- Job: set the preload of the two ball bearings on which a small robot's turret turns.
- Bearings: 30 x 42 x 7 mm, back to back; their inner rings are 33 mm outside.
- The ring sits between the two inner rings, on a spindle of 29.98 mm.
- A housing shoulder exactly 2 mm thick, bored to 39 mm, lies between the outer rings and turns round this part.
- Six M3 screws, about 1 kN each, clamp the inner rings together through it.
- The pair's end play is about 0.03 mm and varies from pair to pair. Clamping must take it up and go 0.02 mm further.
- The turret tilts the pair with 4 N m.
- Dry indoor use; 300 a year.

The length does the work. Back-to-back bearings tighten as their inner rings close up, so this ring must be shorter than the 2 mm shoulder by the play plus 0.02 mm. That makes 1.95 mm nominal. Because play varies, rings are kept in lengths 0.02 mm apart and picked for each pair.

It is turned from C45 and parted off, then both faces are ground. Turning alone wouldn't hold steps of 0.02 mm, and faces out of parallel would tilt the bearings.

The bore is 30.1 mm, so it drops over the spindle. The outside is 33 mm, the same as the inner rings: nearly the whole face bears, and 3 mm stays free to the turning shoulder. The screws' 6 kN on 144 mm² gives 42 MPa, which steel carries without settling. Blackening keeps rust off and adds only about a micrometre.

The part in CadQuery (millimetres):

```python
"""Spindle ring. Between the inner rings: it takes the screws' pull past the balls, and its length sets the preload"""

import cadquery as cq

TURRET_BEARING = (30, 42, 7, 33, None)      # 6806ZZ
BEARING_GAP = 2                 # the housing's shoulder, between the outer rings
PRELOAD = 0.05                  # the ring is shorter by the pair's end play and 0.02; it is picked from lengths in steps of 0.02
SPINDLE_RING = (BEARING_GAP - PRELOAD, TURRET_BEARING[0] + 0.1, TURRET_BEARING[3])
SLEEVE_BORE, SLEEVE_D = 5.1, 7


def make_sleeve(length, bore=SLEEVE_BORE, outside=SLEEVE_D):
    return cq.Workplane("XY").circle(outside / 2).circle(bore / 2).extrude(length)


result = make_sleeve(*SPINDLE_RING)
```
